- The outlet of a 3D printer's hot end: melts the last of the filament and lays a line about 0.5 mm wide.
- Must exchange with nozzles in the user's stores: M6 x 1, 12.5 mm long overall, 7 mm spanner.
- From the tip (0) upward: the heater block's underside is at 5 mm, and its M6 thread runs on past the nozzle's end.
- At 12.5 a steel tube with a 3.2 mm bore bears on the nozzle and must seal against it.
- Plastic at up to 250 °C (ABS, PLA), pushed with 60 N when the outlet clogs.
- The tip slides over fresh plastic, which should not stick to it.
- Changed often, by hand; 150 a year.

I turn it from 7 mm hexagon brass: it conducts heat to the tip and cuts cleanly at a 0.5 mm hole. Nickel plating helps the plastic to let go.

The hexagon ends at 4.7 mm, so 0.3 mm stays open under the block. The nozzle then tightens against the steel tube and not against the block, and that joint is the seal.

The melt chamber is 3.2 mm, the same as the tube, so no ledge holds old plastic. It goes down to 2.4 mm from the tip for heat near the outlet, then narrows in a cone to the orifice, which is 1.6 mm long. A clogged outlet means 60 / 8 = 7.5 MPa. In the thinnest wall, 0.7 mm at the thread's relief, that is 7.5 × 1.6 / 0.7 = 17 MPa.

The tip ends in a 1.4 mm flat that smooths the line, with a cone above it to clear the print.

CAD program (build123d, mm):

```python
"""Nozzle. The tip lies on z = 0."""

import math
from build123d import *

NOZZLE_TIP, NOZZLE_CONE_D, NOZZLE_CONE_H, NOZZLE_FLATS, NOZZLE_HEX_TOP = 1.4, 3.8, 1.8, 7, 4.7
NOZZLE_L, ORIFICE, MELT_BORE, MELT_FOOT = 12.5, 0.5, 3.2, 2.4  # the length of a stock V6 nozzle
HOT_THREAD = 6
RELIEF_D = 4.6
RELIEF_L = 1.5
THREAD_CHAMFER = 0.6
ON_BASE = (Align.CENTER, Align.CENTER, Align.MIN)


def hexagon(flats, rotation=0):
    with BuildSketch(mode=Mode.PRIVATE) as sketch:
        RegularPolygon(flats / 2, 6, major_radius=False, rotation=rotation)
    return sketch.sketch


def turned(profile):
    """A solid about z from (radius, z) points."""
    with BuildPart(mode=Mode.PRIVATE) as piece:
        with BuildSketch(Plane.XZ):
            Polygon(*profile, align=None)
        revolve(axis=Axis.Z)
    return piece.part


def hex_head(flats, foot, top, bevel_foot=True):
    """A hexagon from z = foot to top, its corners bevelled at about 26 degrees."""
    r, corner = flats / 2, flats / math.sqrt(3) + 0.01
    drop = (corner - r) * math.tan(math.radians(30))
    with BuildPart(mode=Mode.PRIVATE) as head:
        with BuildSketch(Plane.XY.offset(foot)):
            add(hexagon(flats))
        extrude(amount=top - foot)
        add(turned([(0, foot), (r - 0.1, foot), (corner, foot + drop), (corner, top - drop), (r - 0.1, top), (0, top)] if bevel_foot else
                   [(0, foot), (corner, foot), (corner, top - drop), (r - 0.1, top), (0, top)]), mode=Mode.INTERSECT)
    return head.part


r, c, relief = HOT_THREAD / 2, THREAD_CHAMFER, RELIEF_D / 2
with BuildPart() as nozzle:
    Cone(NOZZLE_TIP / 2, NOZZLE_CONE_D / 2, NOZZLE_CONE_H, align=ON_BASE)
    add(Plane.XY.offset(NOZZLE_HEX_TOP).rotated((180, 0, 0)) * hex_head(NOZZLE_FLATS, 0, NOZZLE_HEX_TOP - NOZZLE_CONE_H, bevel_foot=False))
    add(turned([(0, NOZZLE_HEX_TOP), (relief, NOZZLE_HEX_TOP), (relief, NOZZLE_HEX_TOP + RELIEF_L), (r, NOZZLE_HEX_TOP + RELIEF_L), (r, NOZZLE_L - c), (r - c, NOZZLE_L), (0, NOZZLE_L)]))
    # melt chamber and orifice
    add(turned([(0, 0), (ORIFICE / 2, 0), (ORIFICE / 2, MELT_FOOT - (MELT_BORE - ORIFICE) / 2 * math.tan(math.radians(31))), (MELT_BORE / 2, MELT_FOOT),
                (MELT_BORE / 2, NOZZLE_L), (0, NOZZLE_L)]), mode=Mode.SUBTRACT)

result = nozzle.part
```
